Two rotors in a vacuum booster turn opposite ways at the same speed and must never touch: their lobes pass 0.4 mm apart. This gear sits on the driven-by-motor shaft and keeps them in step, together with a gear on the second shaft, 116 mm away.

Datum is the outer face of an oil slinger on the shaft. The lock nut's washer bears at 38. The mating teeth lie from 14 to 38. The shaft's seat is 32.00, with a key 10 wide that stands 3 above it, from 2 to 30.

The motor's peak torque is 29 N m, so the teeth may see 29 / 0.058 = 500 N, at 2900 rpm and in both directions as the load swings. Oil stands 56 below the shaft, and the teeth should just dip into it. At an overhaul the gear has to come off undamaged, and there is no room behind it for a puller's claws. One per pump, 300 a year.

Equal speed at 116 mm centres gives two gears of 116 pitch diameter. I use 56 teeth of module 2 with a right-hand helix of 15.1°, since 56 × 2 / cos 15.1° = 116. The face of 24 is one axial pitch, 2π / sin 15.1° = 24, so the load passes smoothly from tooth to tooth. At 120 across the tips, the teeth dip 4 into the oil.

Strength is no issue: 500 / (24 × 2) = 10 MPa before the tooth's form factor. Accuracy is. This gear's share of the backlash is 0.08; with as much on its mate, the pair has 0.16, well inside the 0.4 between the lobes. So the teeth are hobbed and ground, in 42CrMo4, which is nitrided against wear.

A boss of 50 reaches back 14 to the slinger, so the nut clamps the whole stack. The bore is 31.98, shrunk on, which leaves no play on the shaft. Two M8 threads in the outer face take a puller.

The part in CadQuery (millimetres):

```python
"""Drive gear. z = 0 is the inner face of the teeth, 14 out from the slinger's face; z points outward, to the lock nut."""

from math import acos, atan, cos, degrees, pi, radians, sin, tan
import cadquery as cq

CENTRES = 116
HALF = CENTRES / 2
BREAK = 0.5
CHAMFER = 1
PITCH = {4: 0.7, 5: 0.8, 6: 1, 8: 1.25, 10: 1.5, 12: 1.75}
DRILL_POINT, TAP_RUN_OUT = 0.3, 2.5  # in diameters, and in pitches
GEAR_SEAT = 32
GEAR_FIT = 0.02
STACK_AT = 230  # the slinger's inner face, from the middle of the pump's casing
TEETH, MODULE, FACE, BACKLASH = 56, 2, 24, 0.08  # backlash: each gear's share
HELIX = degrees(acos(TEETH * MODULE / CENTRES))
LEAD = pi * CENTRES / tan(radians(HELIX))
GEAR_L, GEAR_BOSS, GEAR_FILLET = 40, 50, 1.5
TEETH_AT = STACK_AT + GEAR_L - FACE
RIM_CIRCLE = 82
PULLER_TAP = 14
SLINGER_T = 2
KEYS = {"gear": (10, 8, 28, 5), "pump": (8, 7, 22, 4), "motor": (8, 7, 45, 4)}  # DIN 6885 A: b, h, l, t1
KEYWAY_CORNER = 0.5
KEY_PLAY = 0.3


def polar(r, angle):
    return (r * cos(radians(angle)), r * sin(radians(angle)))


def tap_tool(d, depth):
    """A tapped hole, down from z = 0: the core hole goes 2.5 pitches deeper."""
    pitch = PITCH[d]
    core, deep = d - pitch, depth + TAP_RUN_OUT * pitch
    tip = deep + DRILL_POINT * core
    return (
        cq.Workplane("XZ")
        .polyline([(0, 0), (d / 2, 0), (d / 2, -depth), (core / 2, -depth), (core / 2, -deep), (0, -tip)])
        .close()
        .revolve(360, (0, 0, 0), (0, 1, 0))
    )


def keyway(key, d, z0, z1):
    b, h, _, t1 = KEYS[key]
    top = d / 2 + h - t1 + KEY_PLAY
    return (
        cq.Workplane("XY", origin=(0, 0, z0))
        .box(top, b, z1 - z0, centered=(False, True, False))
        .edges("|Z and >X")
        .fillet(KEYWAY_CORNER)
    )


def helical_teeth():
    """Involute teeth, 20 degrees square to the helix; the first is centred on +x at z = 0. The blank trims their tips."""
    pressure = atan(tan(radians(20)) / cos(radians(HELIX)))
    base, root, tip = HALF * cos(pressure), HALF - 1.25 * MODULE, HALF + 1.1 * MODULE
    middle, step = (root + tip) / 2, 360 / TEETH

    def involute(a):
        return tan(a) - a

    def half(r):
        return degrees(pi / 2 / TEETH - BACKLASH / CENTRES + involute(pressure) - involute(acos(base / r)))

    profile = cq.Workplane("XY").moveTo(*polar(root, half(root) - step))
    for k in range(TEETH):
        a = k * step
        profile = (
            profile.lineTo(*polar(root, a - half(root)))
            .threePointArc(polar(middle, a - half(middle)), polar(tip, a - half(tip)))
            .threePointArc(polar(tip, a), polar(tip, a + half(tip)))
            .threePointArc(polar(middle, a + half(middle)), polar(root, a + half(root)))
        )
    return profile.close().twistExtrude(FACE, 360 * FACE / LEAD)


GEAR_START = STACK_AT + SLINGER_T - TEETH_AT


def drive_gear_blank():
    bore = (GEAR_SEAT - GEAR_FIT) / 2  # shrunk on
    boss = GEAR_BOSS / 2
    tip = HALF + MODULE
    return (
        cq.Workplane("XZ")
        .moveTo(bore + BREAK, GEAR_START)
        .lineTo(boss - CHAMFER, GEAR_START)
        .lineTo(boss, GEAR_START + CHAMFER)
        .lineTo(boss, -GEAR_FILLET)
        .tangentArcPoint((GEAR_FILLET, GEAR_FILLET))
        .lineTo(tip - CHAMFER, 0)
        .lineTo(tip, CHAMFER)
        .lineTo(tip, FACE - CHAMFER)
        .lineTo(tip - CHAMFER, FACE)
        .lineTo(bore + BREAK, FACE)
        .lineTo(bore, FACE - BREAK)
        .lineTo(bore, GEAR_START + BREAK)
        .close()
        .revolve(360, (0, 0, 0), (0, 1, 0))
    )


PULLER_HOLES = [(RIM_CIRCLE / 2, 0), (-RIM_CIRCLE / 2, 0)]

boss = cq.Workplane("XY").circle(GEAR_BOSS / 2 + 2 * GEAR_FILLET).extrude(GEAR_START)
gear = (
    helical_teeth()
    .union(boss)
    .intersect(drive_gear_blank())
    .cut(keyway("gear", GEAR_SEAT, GEAR_START, FACE))
)
for x, y in PULLER_HOLES:
    gear = gear.cut(tap_tool(8, PULLER_TAP).translate((x, y, FACE)))

result = gear
```
